The oil case of a vacuum pump has a front opening 60 mm wide and 93 mm high, and this piece closes it and serves for filling, reading and draining the oil. With the opening's centre as datum, the case has six M6 threads at x ±41 and z −44, 0 and 44, and a flat gasket lies between. A screwed filter cap above comes down to z = 55. Bought fittings go in: an M20 × 1.5 fill plug (seal 26 mm across), an M24 × 1.5 sight glass (seal 30 mm) and an M12 × 1.5 drain plug (seal 18 mm), with threads up to 14 mm long. The sump's floor is at z = −48. Oil reaches about 60 °C, at up to 0.5 bar gauge. Some 3,000 a year.

Three threaded ports on a thin shell suit a casting. At 3,000 a year I die-cast it in A380, then mill the gasket face and the ports and paint it.

The flange is 98 × 106 mm and 5 mm thick, with six 6.6 mm holes. Pressure pushes with 0.05 × 60 × 93 = 280 N, under 50 N a screw. The middle is a hollow dome 8 mm high with 3.5 mm walls, so the metal stays even and the die can draw it; the sides have 3 to 4° draft.

Bosses rise to 16.5 mm and give each port 12 mm of thread. Their tops are wider than the seals. The drain's centre is at z = −40.5, so its lower edge is level with the opening's, 1.5 mm above the sump's floor. The glass is in the centre, between cast marks for the oil level.

CAD program (CadQuery, mm):

```python
"""End cover, lying on its gasket face. The origin is the opening's centre; the brief's z is y here, and z points out of the case."""

import cadquery as cq

SKIM = 0.5
COVER_W = 98
COVER_H = 106
COVER_T = 5
COVER_DOME = 8
COVER_BOSS = 16.5
COVER_WALL = 3.5
OPENING = (60, 93, 8)
COVER_SCREWS = [(x, z) for x in (-41, 41) for z in (-44, 0, 44)]
SCREW_D = 6.6
PORT_DEPTH = 12
COVER_PORTS = dict(  # place and diameter
    fill=((-14, 33), 20),
    glass=((0, 0), 24),
    drain=((0, -40.5), 12))


def drafted(w, h, height, corner, edge, draft):
    """A rounded block that narrows upwards from the parting plane."""
    profile = cq.Sketch().rect(w, h).vertices().fillet(corner)
    return (
        cq.Workplane("XY", origin=(0, 0, -SKIM))
        .placeSketch(profile)
        .extrude(height, taper=draft)
        .faces(">Z").edges().fillet(edge)
    )


def cover_room():
    w, h, r = OPENING[0] + 1, OPENING[1] + 1, OPENING[2]
    return drafted(w, h, COVER_DOME - COVER_WALL + SKIM, r, 1.5, 4)


def cover_casting():
    w, h, r = OPENING[0] + 2 * COVER_WALL + 1, OPENING[1] + 2 * COVER_WALL + 1, OPENING[2] + COVER_WALL
    plate = drafted(COVER_W, COVER_H, COVER_T + SKIM, 8, 1, 3)
    dome = drafted(w, h, COVER_DOME + SKIM, r, 1.5, 3)

    # the corner where the dome rises from the plate
    foot = cq.selectors.BoxSelector(
        (-w / 2, -h / 2, COVER_T - 0.1), (w / 2, h / 2, COVER_T + 0.1))
    body = plate.union(dome).edges(foot).fillet(1)

    for (x, y), d in COVER_PORTS.values():
        boss = cq.Solid.makeCone(
            d / 2 + 4.5, d / 2 + 4, COVER_BOSS + SKIM - COVER_DOME + COVER_WALL,
            pnt=cq.Vector(x, y, COVER_DOME - COVER_WALL))
        body = body.union(cq.Workplane(obj=boss))
    body = body.cut(cover_room())

    marks = (  # oil level marks
        cq.Workplane("XY", origin=(*COVER_PORTS["glass"][0], COVER_DOME))
        .rarray(46, 12, 2, 2)
        .slot2D(9, 2)
        .extrude(-0.6, taper=20)
    )
    return body.cut(marks)


blank = cq.Workplane("XY").box(2 * COVER_W, 2 * COVER_H, COVER_BOSS, centered=(True, True, False))
part = cover_casting().intersect(blank)

part = (
    part.copyWorkplane(cq.Workplane("XY", origin=(0, 0, COVER_T)))
    .pushPoints(COVER_SCREWS)
    .hole(SCREW_D)
)
for at, d in COVER_PORTS.values():
    part = (
        part.copyWorkplane(cq.Workplane("XY", origin=(0, 0, COVER_BOSS)))
        .pushPoints([at])
        .hole(d, PORT_DEPTH)
    )

result = part
```
